Two axes of a gantry each need a block that joins ball nut, guide and load. Datum: the guide blocks' top plane, midway between them; x along travel.

- Below: two guide blocks at x = ±31.5, each with four M5 threads at ±15 by ±19 mm.
- Screw, 16 mm, runs 23 mm above the datum. Its nut enters from the rear: body 28 x 45 mm, flange 10 mm thick, M5 screws on a 38 mm circle at 45°.
- The driven plate lies 48 mm above the datum: M6 screws at (±31.5, ±28), 6 mm dowels at (0, ±28).
- On one side, a switch flag on two M3 screws 10 mm apart, 8 mm above the datum.
- Buffer rings on the screw stand 472 mm apart. Stroke is 300 mm, nut flange and stop plate take 18 mm, and 13 mm of overrun must remain at each end.
- Thrust 360 N, peak 1,075 N; yaw moment 60 N·m.
- 200 a year.

The buffers leave 472 - 300 - 18 - 26 = 128 mm for the length. I take 124 mm, which covers the screws of both guide blocks and leaves 15 mm of overrun at each end. The section is 70 mm wide and 48 mm high.

Aluminium 6061 keeps the moving mass low, and this bulk is stiff enough: 60 N·m over blocks 63 mm apart is 950 N at each. It is milled from sawn bar and anodised, with the fits masked.

The nut's 28 mm seat is bored after facing, so that it runs parallel to the guide plane. Past the nut the bore narrows to 18 mm, leaving a solid end face to meet the front buffer squarely.

The eight guide screws drop in from above, and their heads seat 10 mm below the driven plate. They pass the nut's bore with just over 2 mm of wall. Dowels at ±28 mm carry the axis's squareness, so the screws only clamp.

The part in FreeCAD (millimetres):

```python
"""Nut carrier. z = 0 lies 22 mm below the guide blocks' top plane."""

import math

import FreeCAD as App
import Part
from FreeCAD import Vector


class BIG:
    axis = 45
    screw = 16
    nut = (28, 45)
    flange = (48, 40, 10)
    nut_circle = 38
    nut_m = 5
    carriage = (124, 70, 70)
    top_holes = [(x, y) for x in (-31.5, 31.5) for y in (-28, 28)]
    top_m = 6
    blocks = (-31.5, 31.5)
    block = (61.4, 47, 24)
    block_pitch = (30, 38)
    block_m = 5
    block_sink = 8


RAIL_BED = 2
CARRIER_PINS = [(0, -28), (0, 28)]
FLAG_HOLES = [(-5, 0), (5, 0)]
PITCH = {3: 0.5, 4: 0.7, 5: 0.8, 6: 1, 8: 1.25, 10: 1.5, 16: 2}
TAP_DRILL = {3: 2.5, 4: 3.3, 5: 4.2, 6: 5, 8: 6.8, 10: 8.5, 16: 14}
CLEAR = {3: 3.4, 4: 4.5, 5: 5.5, 6: 6.6, 8: 9, 10: 11}
HEAD_ROOM = {3: 6.5, 4: 7.5, 5: 9.5, 6: 11, 8: 14}
LEAD_IN = 0.4
LOCATOR_PRESS = 5.98
LOCATOR_DEPTH = 10
WAYS = {"+X": (1, 0, 0), "-X": (-1, 0, 0), "+Y": (0, 1, 0), "-Y": (0, -1, 0), "+Z": (0, 0, 1), "-Z": (0, 0, -1)}


def on(way, level, points):
    """Places on the face that looks along way; the points give the other two coordinates."""
    k = "XYZ".index(way[1])
    inward = Vector(*WAYS[way]) * -1
    return [(Vector(*p[:k], level, *p[k:]), inward) for p in points]


def corners(width, height, at=(0, 0)):
    return [(at[0] + u * width / 2, at[1] + v * height / 2) for u in (-1, 1) for v in (-1, 1)]


def around(centres, points):
    return [(a + u, b + v) for a, b in centres for u, v in points]


def bolt_circle(circle, angle=45, at=(0, 0)):
    return corners(circle * math.cos(math.radians(angle)), circle * math.sin(math.radians(angle)), at)


def drill(shape, places, diameter, depth):
    for point, inward in places:
        shape = shape.cut(Part.makeCylinder(diameter / 2, depth, point, inward))
    return shape


def tap(shape, places, m, depth):
    """A blind thread; the tap drill goes three pitches further."""
    shape = drill(shape, places, m, depth)
    return drill(shape, places, TAP_DRILL[m], depth + 3 * PITCH[m])


def counterbore(shape, places, m, sink, depth):
    shape = drill(shape, places, CLEAR[m], depth)
    return drill(shape, places, HEAD_ROOM[m], sink)


def seat(shape, places, diameter, depth):
    """A reamed or bored H7 hole with a lead-in."""
    shape = drill(shape, places, diameter, depth)
    for point, inward in places:
        shape = shape.cut(Part.makeCone(diameter / 2 + LEAD_IN, diameter / 2, LEAD_IN, point, inward))
    return shape


def block_holes(size):
    return around([(x, 0) for x in size.blocks], corners(*size.block_pitch))


def nut_holes(size):
    return bolt_circle(size.nut_circle, at=(0, size.axis))


def carriage(size):
    """Sits on two guide blocks and holds the ball nut."""
    long, wide, top = size.carriage
    bottom = size.block[2] - RAIL_BED
    shape = Part.makeBox(long, wide, top - bottom, Vector(-long / 2, -wide / 2, bottom))
    shape = drill(shape, on("-X", -long / 2, [(0, size.axis)]), size.screw + 2, long)
    shape = seat(shape, on("-X", -long / 2, [(0, size.axis)]), size.nut[0], size.nut[1] + 1)
    shape = tap(shape, on("-X", -long / 2, nut_holes(size)), size.nut_m, 19 - size.flange[2])
    shape = counterbore(shape, on("+Z", top, block_holes(size)), size.block_m, size.block_sink + RAIL_BED, top)
    return tap(shape, on("+Z", top, size.top_holes), size.top_m, 2 * size.top_m)


part = carriage(BIG)
part = seat(part, on("+Z", BIG.carriage[2], CARRIER_PINS), LOCATOR_PRESS, LOCATOR_DEPTH)
part = tap(part, on("-Y", -BIG.carriage[1] / 2, around([(0, 30)], FLAG_HOLES)), 3, 7)

result = part
Part.show(result)
```
